Two equal discs in a 12:1 reducer roll inside a fixed ring of rollers and drive a set of output pins. For each turn of the shaft a disc must turn back by a twelfth. Positions are from the ring's axis, in mm.

- Rollers: thirteen, 3.5 across, on a 42.4 circle.
- Shaft: carries each disc 1.0 off the axis, the two half a turn apart, on bearing rollers that measure 23 over the outside and run directly in the disc.
- Output pins: eight, 3 across, on a 30.4 circle, through both discs.
- Axial room: 4.05 for each disc.
- Torque: up to 20 N m on one disc at peak.
- Greased, closed room.
- The shop has no contour grinder and no wire cutter.
- 400 discs a year, one design for both places.

Twelve lobes against thirteen rollers give the twelfth of a turn. The bore is a bearing race, so the disc is 100Cr6, hardened to 60 HRC.

Without a contour grinder the lobes are milled soft, the disc is quenched under a press to keep it flat, and the lobes are polished. They are set in by 0.02 mm to run free, at the price of some backlash. Faces, bore and pin holes are ground.

Each pin hole is 3 + 2 × 1.0 + 0.02 = 5.02 mm, so the pin stays in touch while the disc orbits. The holes lie a quarter pitch off the lobe tips, which leaves 1.2 mm of web towards both the bore and the lobes.

One disc serves both places: turned on by one hole, 45°, it moves a lobe and a half, which suits the opposite throw. A small dot on the face shows the setting.

The part in CadQuery (millimetres):

```python
"""Cycloid disc, drawn about its own axis, which the shaft carries 1.0 off the ring's axis."""

from math import atan2, cos, radians, sin
import cadquery as cq

ECC_OD = 23
DISC_BORE = ECC_OD
RATIO = 12
ROLLERS = RATIO + 1
ROLLER_PCD = 42.4
ROLLER_D = 3.5
THROW = 1  # 1.2 would leave the discs less than 1 of web beside the pin holes
LOBE_PLAY = 0.02  # the lobes are milled, press quenched and polished, not ground or wire-cut, and take this much to run free
PIN_PLAY = 0.02  # with the lobes, grooves and bearings, under 0.4 degrees of backlash in all
DISC_T = 4
DISC_EDGE = 0.2
OUT_PINS = 8
OUT_PIN_PCD = 30.4
OUT_PIN_D = 3
DISC_HOLE_D = OUT_PIN_D + 2 * THROW + PIN_PLAY
DISC_DOT_R, DISC_DOT_D = 18.5, 1.2  # timing dot, on a lobe midway between two holes


def polar(r, angle):
    return r * cos(radians(angle)), r * sin(radians(angle))


def circle_of(pcd, count, start=0):
    return [polar(pcd / 2, start + 360 * k / count) for k in range(count)]


DISC_HOLES = circle_of(OUT_PIN_PCD, OUT_PINS, 180 / OUT_PINS)
DISC_DOT = (DISC_DOT_R, 0)


def lobe_point(angle, inset=ROLLER_D / 2 + LOBE_PLAY):
    """The path of a roller's centre round the disc, set in by the roller's radius; a lobe's tip lies on +x."""
    t, r = radians(angle), ROLLER_PCD / 2
    x, y = r * cos(t) + THROW * cos(ROLLERS * t), r * sin(t) + THROW * sin(ROLLERS * t)
    normal = atan2(r * sin(t) + ROLLERS * THROW * sin(ROLLERS * t), r * cos(t) + ROLLERS * THROW * cos(ROLLERS * t))
    return x - inset * cos(normal), y - inset * sin(normal)


pitch = 360 // RATIO
lobes = cq.Workplane("XY").moveTo(*lobe_point(0))
for k in range(RATIO):
    lobes = lobes.spline([lobe_point(k * pitch + angle) for angle in range(1, pitch + 1)], includeCurrent=True)

disc = (
    lobes.close()
    .moveTo(0, 0)
    .circle(DISC_BORE / 2)
    .pushPoints(DISC_HOLES)
    .circle(DISC_HOLE_D / 2)
    .extrude(DISC_T)
    .edges("%CIRCLE")
    .chamfer(DISC_EDGE)
)

dot = (
    cq.Workplane("XZ", origin=(*DISC_DOT, 0))
    .polyline([(0, DISC_T - DISC_DOT_D / 2), (DISC_DOT_D / 2, DISC_T), (0, DISC_T)])
    .close()
    .revolve(360, (0, 0), (0, 1))
)

result = disc.cut(dot)
```
